Each large joint of our robot arm has a plastic lid over its electronics, and we need the seal under it. The housing is a round barrel, 116 mm outside and 109 mm inside, cut off by a plane that slants 19.5° from square. The seal lies on that slanted rim.

The lid doesn't rest on the rim. It stands on four stacks of screwed posts, which leave 2 mm between rim and lid, measured square to the rim. The stacks include a circuit board and a sheet plate, so this gap varies. Seen along the barrel's axis, the lid's skirt surrounds the rim at a radius of 58.25 mm. From there the lid's ledge, which presses on the seal, runs inward to a radius of 56 mm or a little less.

The seal keeps out dust and the damp of a cloth indoors. Nothing moves, but the lid comes off for service. We need 4,500 a year.

The gap is set by posts and varies, so the seal has to be soft and thick for its place. A solid rubber ring would push the lid up or leave a leak. I use closed-cell foam 3 mm thick, squeezed by a third to 2 mm; open cells would soak up the damp.

A barrel cut at a slant has an oval rim. I therefore cut the gasket as a flat oval, 121.2 x 115.4 mm outside and 114.6 x 108 mm inside, and it lies on the rim without being stretched. A round ring would miss the rim along the slope.

Where it lies on the rim, the outer edge stays 0.3 mm inside the barrel's surface at the sides, and more at the ends. It stands square to the slope, so at the low end its top leans out by 3 x sin 19.5° = 1 mm. With 0.3 mm all round, the oval would be 122.4 mm long and its top would reach a radius of 58.7 mm, where the lid's skirt would catch 0.45 mm of it on the way down. I therefore take 0.6 mm off each end, which keeps the top within 58.15 mm. The inner edge hangs 0.5 mm over the bore, so the seal reaches the rim's inner edge even if the gasket is laid a little off. That leaves a band 3.7 mm wide at the sides and 3.3 mm at the ends. The lid's ledge presses only on the outer part of it, about 1.6 mm wide, and 1.2 mm near the high end. Laid 0.5 mm off, that still leaves 0.7 mm squeezed. But laid 0.5 mm down the slope, the gasket's top would reach 58.6 mm, and the skirt would catch it. It must therefore be laid 0.5 mm up the slope, with its inner edge flush with the bore at the high end. At the low end its top then stays 0.6 mm clear of the skirt, and 1.2 mm of the band is still squeezed there. A steel-rule die cuts it in one stroke and costs little.

CAD program (FreeCAD, mm):

```python
"""Large lid gasket, drawn flat at its own origin: the face that lies on the rim is at Z = 0, and X runs up the slope."""

from math import cos, radians
import FreeCAD as App
import Part
from FreeCAD import Vector

LID_TILT = 19.5
GASKET = 3
GASKET_TRIM = 0.6  # off each end of the outer oval: at the low end its top leans out, and has to pass the lid's skirt
BARREL_R, BARREL_WALL = 58, 3.5  # the housing's outside radius and its wall


def gasket_ovals():
    (length, width), inner = [(r / cos(radians(LID_TILT)), r) for r in (BARREL_R - 0.3, BARREL_R - BARREL_WALL - 0.5)]
    return [(length - GASKET_TRIM, width), inner]


def oval_solid(length, width):
    edge = Part.Ellipse(Vector(0, 0, 0), length, width).toShape()
    return Part.Face(Part.Wire([edge])).extrude(Vector(0, 0, GASKET))


outer, inner = gasket_ovals()
result = oval_solid(*outer).cut(oval_solid(*inner))
Part.show(result)
```
